Between a grinder's motor and its bowl, something has to keep coffee out of the motor, steady the motor's top and absorb its vibration. Measured up from the motor's top bracket, a plate 34.3 x 25.7 mm and 1.5 mm thick with a 6 mm shaft through its middle, the bowl's flat underside lies at 4.1 mm from 10 mm radius outward; its centre is raised, with a hole 11 mm across whose upper edge is at 6.1 mm. The blade's hub turns above 9.1 mm at 24,000 rpm, with a skirt of 14.4 mm inner diameter reaching down to 7.6 mm, and a felt washer, 13.7 mm across and 2 mm thick, must be held on the bracket round the shaft. Bowl and motor may sit about 0.4 mm off centre, it gets warm and touches food, and one goes in each of 300,000 grinders a year.

It must seal, centre and damp at once, near food and a warm motor, which points to silicone. It is compression moulded and parted at the skirt's edge, away from the sealing face.

A cap with 1 mm walls fits closely over the bracket. On its 2 mm floor stands a ring 20 mm across and 3 mm tall. Ring and floor together have 4.1 mm of room for 5 mm, a squeeze of 18%.

A collar 11.5 mm across is 0.25 mm tight all round in the bowl's hole. It ends at 8.5 mm, inside the hub's skirt and 0.6 mm under the hub, so grounds on the floor would have to climb it to reach the shaft. Its 8.5 mm bore closes to about 8 mm when squeezed and still clears the shaft by 1 mm, more than the 0.4 mm offset.

A counterbore 1.7 mm deep presses the 2 mm felt by 15%.

CAD program (CadQuery, mm):

```python
"""Tray. Soft cap on the motor. Its ring bears under the bowl; its collar plugs the bowl's hole, and bends to it without touching the shaft"""

import cadquery as cq

WALL = 2
RIM = 4.5
SLEEVE_H = 119.9
BRIM = 1
END_PLAY = 0.3
SHOULDER = RIM + SLEEVE_H + END_PLAY + BRIM
LEDGE = SHOULDER - WALL
BOWL_H = 14.5
BOWL_HOLE = 11
BOWL_Z = LEDGE - BOWL_H
HUB_Z = BOWL_Z + 5
TRAY_L, TRAY_W, TRAY_H, TRAY_WALL, TRAY_FLOOR, TRAY_HOLE = 36.3, 27.7, 4.1, 1, 2, 6.9
RING_D, RING_H, SQUEEZE = 20, 3, 0.9  # ring and floor are squeezed by 18%
COLLAR_GRIP, COLLAR_GAP, COLLAR_BORE = 0.25, 0.6, 8.5  # the tray's collar: tight in the bowl's hole, clear under the hub, and 1 clear of the shaft when squeezed
FELT_D = 13.7
FELT_SEAT = 1.7
TRAY_Z = BOWL_Z + SQUEEZE - RING_H - TRAY_FLOOR


def turned(*points):
    """A solid of revolution about z through points (r, z)."""
    return cq.Workplane("XZ").polyline(points).close().revolve(360, (0, 0, 0), (0, 1, 0))


tray = cq.Workplane("XY").workplane(offset=TRAY_FLOOR).rect(TRAY_L, TRAY_W).extrude(-TRAY_H).edges("|Z").fillet(1.3)
pocket = (
    cq.Workplane("XY")
    .rect(TRAY_L - 2 * TRAY_WALL, TRAY_W - 2 * TRAY_WALL)
    .extrude(-TRAY_H)
    .edges("|Z")
    .fillet(0.5)
)
r = RING_D / 2
ring = turned((r - 0.9, TRAY_FLOOR), (r + 0.9, TRAY_FLOOR), (r + 0.5, TRAY_FLOOR + RING_H), (r - 0.5, TRAY_FLOOR + RING_H))
plug, top = BOWL_HOLE / 2 + COLLAR_GRIP, HUB_Z - COLLAR_GAP - TRAY_Z
collar = turned((r - 1.8, TRAY_FLOOR), (r - 2.2, TRAY_FLOOR + 1.2), (plug, TRAY_FLOOR + 2.2), (plug, top - 1.2), (plug - 1, top),
                (COLLAR_BORE / 2, top), (COLLAR_BORE / 2, TRAY_FLOOR + 1.2), (TRAY_HOLE / 2, TRAY_FLOOR))
hole = cq.Workplane("XY").circle(TRAY_HOLE / 2).extrude(TRAY_FLOOR)
felt_seat = cq.Workplane("XY").circle(FELT_D / 2).extrude(FELT_SEAT)

result = tray.cut(pocket).union(ring).union(collar).cut(hole).cut(felt_seat)
```
